On a bead feeder, beads drop one by one through a short tube onto a track, and a slim blade carries them to the needle. This part holds the tube and keeps sewing thread off the track. The datum is the tube's axis on top of the feeder's foot, with x toward the needle.

- Tube: 5 mm outside, 5.5 long. Its lower end must be settable from 0.5 below the datum to 0.7 above, and stay put.
- Foot: M2 thread at (−21.5, −9); 2 mm dowels at (−16.5, −7.7) and (−11, −6.3), standing 2.5 proud.
- From x = −8 on, the track's floor lies 2.5 below the datum. A bead up to 3.1 across and 3 long leaves standing upright, along +x.
- A track cover, 1.9 high, ends at x = −10; its edge runs from (−28, −5.8) to (−10, −3.4).
- The needle is at x = 26.5. Stay 18 away from it.
- Make 600 a year.

The longest bead stands 0.5 mm above the foot's top face, so whatever holds the tube has to bridge the track and still let that bead out. A bar milled from 6061 aluminium, 6 mm high throughout, runs beside the track cover and turns across the track in a nose.

The nose is 8 mm long, which leaves 1.5 mm of wall before and behind the 5 mm tube hole. It ends 22.5 mm from the needle. A groove under it, 4 mm wide and 0.9 mm deep, clears the longest bead by 0.4 mm in height and the widest by 0.45 mm a side.

The tube slides in its hole, and an M2 set screw from the side locks it at the height that suits the bead. One M2 screw with a sunk head holds the bar down. Two dowels in slip-fit holes keep the tube over the track, which a single screw could not do. The bar's outer side slopes toward the nose and leads thread past it.

CAD program (CadQuery, mm):

```python
"""Guard bar 2. Axes run as in the brief, but the tube's axis stands at (48, 16); z = 0 is the foot's top."""

import cadquery as cq

CLEAR = {2: 2.4, 2.5: 2.9, 3: 3.4, 4: 4.5}  # ISO 273
SINK = {2: 4.2, 2.5: 5, 3: 6, 4: 7.6}  # counterbores
PIN_SLIP = 2.02
TRACK_Q = 16
DROP_P = 48
TUBE_D = 5
GUARD_H, GUARD_SCREW, GUARD_DOWELS = 6, (26.5, 7), [(31.5, 8.3), (37, 9.7)]
GUARD_NOSE, BEAD_WAY = (44, 52, 21), (4, 0.9)  # the nose's back, front and inner side; the groove under it for the longest bead

(back, front, inner), (width, deep) = GUARD_NOSE, BEAD_WAY

# corners (x, y) or (x, y, radius)
corners = [
    (23.5, 2.9, 1.5),
    (back, 9.6),
    (front, 12.4, 2.5),
    (front, inner, 2.5),
    (back, inner, 2),
    (back, 12.2, 2.5),
    (37.5, 12.2),
    (22.5, 9.5, 1.5),
]
bar = cq.Workplane("XY").polyline([c[:2] for c in corners]).close().extrude(GUARD_H)
for x, y, radius in (c for c in corners if len(c) == 3):
    bar = bar.edges("|Z").edges(cq.selectors.NearestToPointSelector((x, y, GUARD_H / 2))).fillet(radius)

groove = (
    cq.Workplane("XY")
    .box(front - back, width, deep, centered=(False, True, False))
    .translate((back, TRACK_Q, 0))
)
bar = bar.cut(groove)

bar = (
    bar.faces(">Z").workplane(origin=(0, 0, 0))
    .pushPoints([(DROP_P, TRACK_Q)]).hole(TUBE_D)
    .faces(">Z").workplane(origin=(0, 0, 0))
    .pushPoints([GUARD_SCREW]).cboreHole(CLEAR[2], SINK[2], 2)
    .faces(">Z").workplane(origin=(0, 0, 0))
    .pushPoints(GUARD_DOWELS).hole(PIN_SLIP)
)

# M2 from the inner side into the tube's hole
screw = cq.Workplane("XZ", origin=(DROP_P, inner, GUARD_H / 2)).circle(2 / 2).extrude(inner - TRACK_Q)

result = bar.cut(screw)
```
